In a drone's spray head, liquid falls onto a spinning lower disc 68 mm across and is flung off its toothed rim; this part closes the disc's radial channels from above, so that the liquid stays in them. Measured down from the fixed housing, the channel ribs' tops are at 8.5 mm, between radii of 21 and 31.5 mm, with three 2.4 mm pegs on a 27 mm radius ending at 6.9 mm; a fixed 5 mm feed pipe, 16 mm off the axis, ends at 6 mm. The pair turns at up to 16,000 rpm in farm chemicals, up to 6 L/min passes, and 40,000 are needed a year.

The part spins fast and wet, so it must be light, true and proof against chemicals. Acetal takes up little water and moulds to size.

It is a flat ring 1.8 mm thick, lying on the rib tops. The outside is 64 mm, 2 mm short of the tips of the lower rim's teeth, so the teeth alone shed the droplets. The open middle has a radius of 20 mm and lets the feed pipe in with 1.5 mm to spare.

Liquid splashing at the pipe could climb over the ring's inner edge, so a thin collar rises there to 2 mm below the housing. It overlaps the pipe's end by 4 mm. The bore's core is drawn downward, so the bore widens from a radius of 20 mm at the top to 20.2 mm at the foot, and at 16,000 rpm this slope drives liquid back down to the channels with some 170 times its weight. Tapered the other way, it would drive the liquid up and over the top just as hard.

Three 2.5 mm holes drop over the pegs. These centre the ring and are then welded, which needs no screws to unbalance it. At their present length, though, the pegs end 0.2 mm below the ring's top and are too small to fill their holes when melted, so they would not hold it. The lower disc's designer is therefore asked to make them 2.2 mm longer, so that they stand 2 mm proud and can be melted down into heads 4 mm wide and about 0.5 mm thick. The ring's flat top leaves 3 mm between these heads and the collar. At 16,000 rpm the ring's stress is about 4 MPa, and perhaps three times that beside a hole, against about 60 MPa for acetal.

The model, in CadQuery:

```python
"""Upper disc."""

import cadquery as cq

DISC_D = 68

DISC_RIBS = -8.5

disc = (
    cq.Workplane("XZ")
    .polyline([
        (20.2, DISC_RIBS),
        (DISC_D / 2 - 2, DISC_RIBS),
        (DISC_D / 2 - 2.1, DISC_RIBS + 1.8),
        (22, DISC_RIBS + 1.8),
        (21.7, -2),
        (20, -2),
    ])
    .close()
    .revolve(360, (0, 0), (0, 1))  # the bore widens downward, so that the spin drives liquid back to the channels
    .copyWorkplane(cq.Workplane("XY", origin=(0, 0, DISC_RIBS + 1.8)))
    .polarArray(27, 10, 360, 3)
    .hole(2.5, 2)
)

result = disc
```
